On a soccer robot, a pair of arms keeps the ball in front while the robot drives and turns. This is the left one. Coordinates: x forward from the wheel axle, y left from the middle, z up from the floor.

- Ball: 220 mm across, centre at x = 292, y = 0 when held. Leave 5 to 10 mm of play at its side.
- League rule: nothing ahead of x = 255.
- Mounting face: the underside of a plywood block at z = 105, x 42 to 150, y 93 to 117, with 6.6 mm holes at x = 56, 120 and 138, y = 105.
- A 1.9 mm steel arch that backs the ball lies on the part at z = 105, x 153 to 238, with 3.3 mm holes at x = 166, 190 and 214, y = 105.
- Behind: a motor bracket ends at x = 38. Outside: a wheel begins at y = 145.
- Loads: 1,080 N rearward on the tip if it alone hits a goalpost; 21 N sideways from the ball.
- Stay 20 mm above the floor. Five a year.

A goalpost hit is the hard case, so I fold the arm from 3 mm S355 as an angle: an upright web beside the ball and a 24 mm flange on top for block and arch. One laser cut and one bend make it, with no weld.

The web's outer face is at y = 120, its inner face at 117. The ball is widest 40 mm ahead of the tip, though, and at the tip's rounded top corner it reaches only y = 99.5, which leaves 17.5 mm there. The flange's front inner corner, at x = 223 and y = 96, stops it sooner, for there the ball reaches y = 85.5. With the bare arm it would have about 10.5 mm of play, 0.5 mm too much and more once it rolls forward, and it would run against a bare steel corner. The arm therefore takes a plastic pad on the inner face at the tip. The pad is a separate piece, and I ask its designer for 10 mm of thickness, from x = 228 to the tip's front, cut to the outline of the tip and covering both fingers. M4 screws hold it through the two eyes, with their heads sunk in the pad and their nuts outside. That leaves 17.5 - 10 = 7.5 mm, and under 10 mm until the ball has rolled 5 mm forward, and the pad stops the ball before it reaches the flange. The tip ends at x = 252. The web is 76 mm deep at the root and 57 mm at the tip, and its lowest edge is 29 mm above the floor.

A hit on the lower tip pulls the front of the flange down with about 50 N m. Two of the three M6 bolts are therefore close together at the front, and the foremost takes about 310 N.

A 6 mm slit divides the tip into two fingers, each 22 mm deep. The ball's 21 N at the end of one gives 36 MPa. The web also has two 4.5 mm eyes near the tip and a round notch in its lower edge.

CAD program (CadQuery, mm):

```python
"""Left prong. x is the brief's; y = 0 is the web's outer face (the brief's y = 120), and z = 0 is the flange's top (the brief's z = 105)."""

import cadquery as cq

THICK_SHEET = 3.04  # this part's sheet; every bend has an inner radius of one thickness
CLEAR = {3: 3.4, 4: 4.5, 5: 5.5, 6: 6.6, 8: 9}  # clearance holes by thread
RIVET_HOLE = 3.3
PRONG_Y = 120
PRONG_X = (42, 252)
PRONG_DROP = (76, 57)  # depth at the root and at the tip
PRONG_FLANGE = (24, 223)  # width, front end
PRONG_SLIT = (32, 6, 194)  # under the top, width, rear end
PRONG_NOTCH_X = 108
PRONG_EYES = [(240, 20), (240, 45)]  # for the M4 screws of the ball's pad, a separate piece
PRONG_BOLTS, PRONG_BOLT_Y = (56, 120, 138), 105  # M6
ARCH_RIVETS = (166, 190, 214)


def outline(corners, start, depth):
    """A plate through corners (x, z) or (x, z, radius), from y = start towards -y."""
    plate = (
        cq.Workplane("XZ", origin=(0, start, 0))
        .polyline([corner[:2] for corner in corners])
        .close()
        .extrude(depth)
    )
    for x, z, radius in (corner for corner in corners if len(corner) > 2):
        middle = (x, start - depth / 2, z)
        plate = plate.edges(cq.selectors.NearestToPointSelector(middle)).fillet(radius)
    return plate


def make_left_prong():
    (root, tip), (width, flange_end), (slit_drop, slit, slit_end) = PRONG_X, PRONG_FLANGE, PRONG_SLIT
    neck = -2 * THICK_SHEET - 1
    t = THICK_SHEET

    # bent sheet: web and flange
    prong = (
        cq.Workplane("YZ", origin=(root, 0, 0))
        .moveTo(0, -PRONG_DROP[0])
        .lineTo(0, -2 * t)
        .tangentArcPoint((-2 * t, 2 * t))
        .lineTo(-width, 0)
        .lineTo(-width, -t)
        .lineTo(-2 * t, -t)
        .tangentArcPoint((t, -t))
        .lineTo(-t, -PRONG_DROP[0])
        .close()
        .extrude(tip - root)
    )

    # side view
    side = outline(
        [
            (root, 1),
            (root, -PRONG_DROP[0], 4),
            (tip, -PRONG_DROP[1], 11),
            (tip, -slit_drop - slit / 2, 5),
            (slit_end, -slit_drop - slit / 2, 2.5),
            (slit_end, -slit_drop + slit / 2, 2.5),
            (tip, -slit_drop + slit / 2, 3),
            (tip, neck, 17),
            (flange_end, neck),
            (flange_end, 1),
        ],
        1,
        width + 2,
    )
    prong = prong.intersect(side)

    # notch and eyes in the web
    web = cq.Workplane("XZ", origin=(0, 1, 0))
    notch = web.center(PRONG_NOTCH_X, -PRONG_DROP[0] + 3).circle(7).extrude(width + 2)
    eyes = (
        web.pushPoints([(x, -drop) for x, drop in PRONG_EYES])
        .circle(CLEAR[4] / 2)
        .extrude(width + 2)
    )
    prong = prong.cut(notch).cut(eyes)

    # screw and rivet holes in the flange
    hole_y = PRONG_BOLT_Y - PRONG_Y
    flange = cq.Workplane("XY", origin=(0, 0, 1))
    screws = (
        flange.pushPoints([(x, hole_y) for x in PRONG_BOLTS])
        .circle(CLEAR[6] / 2)
        .extrude(-t - 2)
    )
    rivets = (
        flange.pushPoints([(x, hole_y) for x in ARCH_RIVETS])
        .circle(RIVET_HOLE / 2)
        .extrude(-t - 2)
    )
    return prong.cut(screws).cut(rivets)


result = make_left_prong()
```
